Under each long edge of an aircraft's removable top cover lies a rail that backs the joint and receives the cover's screws. The body's inside is a cone, 114 mm in radius at the front of the rail and 94 at the rear, and the joint runs straight along it; five M3 screws at 180 mm pitch, centred on the rail's length, come through the cover about 8 mm above the joint. The end caps' spigots leave 833 mm between them, and there is no access from inside once the cover is on. Suction at 20 m/s pulls each side with about 15 N. Port and starboard together need 40 a year.

The screws must find fixed threads, since nobody can hold a nut inside. Sheet aluminium with clinch nuts gives that. I use 1.2 mm, so that the nut's 0.9 mm shank stays within the sheet.

The rail is a strip 824 mm long with two legs of 12 mm and one bend of 7° between them. On a radius of about 105 mm a 12 mm leg covers 6.5° of arc, so each leg lies almost flat against the skin. Under the bonded leg, glue fills the 0.2 mm left at the middle. One shallow bend on the brake does this without a rolled section.

One leg is bonded to the shell and the other lies under the cover. The 4.2 mm holes sit 6.4 mm from the bend and are symmetrical about the middle of the length, so the same piece turned end for end serves the other side.

The part in OpenSCAD (millimetres):

```openscad
// Cover rail.

$fn = 96;

RAIL_LEG = 12;
RAIL_T = 1.2;
RAIL_BEND = 7;
RAIL_L = 824;
RAIL_PITCH = 180;
RAIL_SCREWS = 5;
RAIL_HOLE_AT = 6.4;
CLINCH_HOLE = 4.2;

half = RAIL_BEND / 2;
bend_steps = 8;

// The end of a leg, at a depth below its upper face; side is -1 or 1.
function leg_end(side, depth) = [
    side * (RAIL_LEG * cos(half) - depth * sin(half)),
    -RAIL_LEG * sin(half) - depth * cos(half)
];

// The bend between the legs, from left to right.
function bend(radius) = [
    for (i = [0 : bend_steps])
        let (a = -half + RAIL_BEND * i / bend_steps)
        [radius * sin(a), radius * cos(a) - 2 * RAIL_T / cos(half)]
];

function reversed(points) = [for (i = [len(points) - 1 : -1 : 0]) points[i]];

// The section of the bent sheet.
module section() {
    polygon(concat(
        [leg_end(-1, 0)],
        bend(2 * RAIL_T),
        [leg_end(1, 0), leg_end(1, RAIL_T)],
        reversed(bend(RAIL_T)),
        [leg_end(-1, RAIL_T)]
    ));
}

module rail() {
    difference() {
        rotate([90, 0, 0])
            linear_extrude(height = RAIL_L, center = true)
                section();

        // Screw holes, square to the left leg
        rotate([0, -half, 0])
            for (k = [0 : RAIL_SCREWS - 1])
                translate([-RAIL_HOLE_AT, RAIL_PITCH * (k - floor(RAIL_SCREWS / 2)), -3])
                    cylinder(d = CLINCH_HOLE, h = 4);
    }
}

rail();
```
